A walking operator drives our truck with a thumb control on each side of the tiller head. Left and right should be the same part.

Each sits on a shaft end that turns 35° either way and springs back. The end is an 8 mm square, 19 mm long, narrowing by 1° a side, with an M4 thread in its tip. The square starts 4 mm outside the head's side wall. The hand holds a 22 mm tube whose axis runs parallel to the shaft, 37 mm below it. Leave at least 10 mm between your part and that tube.

The thumb pushes up or down, at most 50 N at the outer edge, gloved or not. The M4 screw's head, 7 mm across, shouldn't catch a sleeve. It should be visible at a glance. 400 a year, indoors.

The thumb needs a lever in both directions, so the part is a small drum with two flat wings, 66 mm from tip to tip. It is moulded in yellow ABS, and one small tool serves both sides because the part is symmetrical.

The drum is 30 mm across, which leaves 11 mm to the grip tube. Inside, a 14 mm hub has a tapered square hole that the M4 screw draws tight on the shaft, so that there is no play to feel. With a hole exactly as wide and as deep as the shaft end, the web would land on the shaft's tip with nothing left to draw, and a hole moulded 0.05 mm too wide would keep that much play. So the hole is 0.05 mm narrower than the shaft over its whole depth, 7.95 mm at the mouth, and the screw pulls it tight over the last 1.4 mm. The screw's head lies in the drum's open end, its top 4 mm below the rim.

Hub and rim are joined by a 3 mm web, and the rim is at most 3 mm thick, which keeps sink marks small. Faint ones may show inside the rim, behind the roots of the thicker wings. The wings are 4 mm thick at their widest, where the mould parts, and thin to 3.2 mm both ways as draft.

With 50 N at the edge, the root of a wing sees about 15 MPa, roughly a third of what ABS bears. In a sharp corner where wing and drum meet, the stress could be two or three times as high, enough to start a crack in time. So each root has a 1 mm radius along both sides, which keeps the peak to about 1.4 times, or 21 MPa. Past the rim's end the widened root runs on to the wing's top. It stands on the rim nearly 6 mm wide, which more than halves the stress in the sharp corner left there. The extra plastic may make the sink marks behind the roots a little plainer.

The model, in build123d:

```python
"""Throttle. A thumb wheel with two wings; z runs outward along its shaft."""

import math
from build123d import *

CLEAR = {3: 3.4, 4: 4.5, 5: 5.5, 6: 6.6, 8: 9, 10: 11, 12: 13.5}  # ISO 273 clearance holes
SHELL_WALL = 3
THROTTLE_SHAFT = 8
SEAT_PRESS = 0.05  # the square hole is this much narrower than the shaft, so that the screw has something to draw
THROTTLE_WEB = 22
WING_SPAN = 66
ROOT_R = 1  # where the wings meet the drum
Z = Vector(0, 0, 1)
ON_BASE = (Align.CENTER, Align.CENTER, Align.MIN)
CUT = Mode.SUBTRACT


def sin(degrees):
    return math.sin(math.radians(degrees))


def tan(degrees):
    return math.tan(math.radians(degrees))


def outline(*points):
    """A face through corners (u, v), or (u, v, radius) where they are rounded."""
    ends = []
    for k, p in enumerate(points):
        here = Vector(*p[:2])
        back, on = ((Vector(*q[:2]) - here).normalized() for q in (points[k - 1], points[(k + 1) % len(points)]))
        if len(p) < 3 or not p[2]:
            ends.append([here])
            continue
        half = back.get_angle(on) / 2
        ends.append([here + back * (p[2] / tan(half)), here + (back + on).normalized() * (p[2] / sin(half) - p[2]), here + on * (p[2] / tan(half))])
    edges = []
    for this, following in zip(ends, ends[1:] + ends[:1]):
        edges += [Edge.make_three_point_arc(*this)] if len(this) == 3 else []
        edges += [Edge.make_line(this[-1], following[0])] if (this[-1] - following[0]).length > 1e-6 else []
    return upward(Face(Wire(edges)))


def upward(face):
    return face if face.normal_at().Z > 0 else -face


def about_y(*half):
    """The corners of one half, followed by those of its mirror image in v = 0."""
    return [*half, *((p[0], -p[1], *p[2:]) for p in reversed(half))]


def about_x(*half):
    """The corners of one half, followed by those of its mirror image in u = 0."""
    return [*half, *((-p[0], *p[1:]) for p in reversed(half))]


def rounded(length, width, r, at=(0, 0)):
    return outline(*((at[0] + a * length / 2, at[1] + b * width / 2, r) for a, b in ((-1, -1), (1, -1), (1, 1), (-1, 1))))


def chamfered(profile):
    """The (diameter, z) corners of a turned profile, in which a third number is that corner's chamfer."""
    points = []
    for k, (d, z, *size) in enumerate(profile):
        for other in (profile[k - 1], profile[(k + 1) % len(profile)]) if size else ((),):
            way = Vector(other[0] / 2 - d / 2, other[1] - z).normalized() * size[0] if size else Vector()
            points.append((d + 2 * way.X, z + way.Y))
    return points


def turned(*profile, mode=Mode.ADD):
    """A body of revolution about z."""
    return revolve(Plane.XZ * outline(*((d / 2, z) for d, z in chamfered(profile))), Axis.Z, mode=mode)


def bosses(d, way, length, *starts, mode=Mode.ADD):
    with Locations(*(Plane(Vector(*start), z_dir=way).location for start in starts)):
        Cylinder(d / 2, length, align=ON_BASE, mode=mode)


def holes(d, way, depth, *mouths):
    bosses(d, way, depth, *mouths, mode=CUT)


def square_taper():
    """The seat of a throttle, which its screw draws tight."""
    side = THROTTLE_SHAFT - SEAT_PRESS
    return Solid.extrude_taper(rounded(side, side, 0), Z * (THROTTLE_WEB - SHELL_WALL), 1)


def wings(span, thick, drum):
    """A section through both wings, whose roots widen by a radius and run into a drum of that outer radius."""
    half = thick / 2
    return outline(*about_y(*about_x((span / 2, half, 1.2), (drum + 0.2, half, ROOT_R), (drum - 0.5, half + ROOT_R + 0.1))))


web = THROTTLE_WEB
with BuildPart() as throttle:
    loft([Pos(0, 0, z) * wings(span, thick, drum) for z, span, thick, drum in ((4, 44, 3.2, 14.59), (web - 4, WING_SPAN - 0.3, 3.85, 14.91), (web, WING_SPAN, 4, 15),
            (web + 4, WING_SPAN - 0.3, 3.85, 14.85), (42, 52, 3.2, 14.25))], ruled=True)
    turned((0, 0), (24.6, 0), (24, web), (25.2, 42), (0, 42), mode=CUT)
    revolve(Plane.XZ * outline((0, 0), (6.7, 0), (7, web - 3, 1), (12, web - 3, 1), (12.3, 0), (14.5, 0), (15, web), (14.7, 30), (12.24, 30), (12, web, 1), (0, web)), Axis.Z)
    add(square_taper(), mode=CUT)
    holes(CLEAR[4], Z, web, (0, 0, 0))

result = throttle.part
```
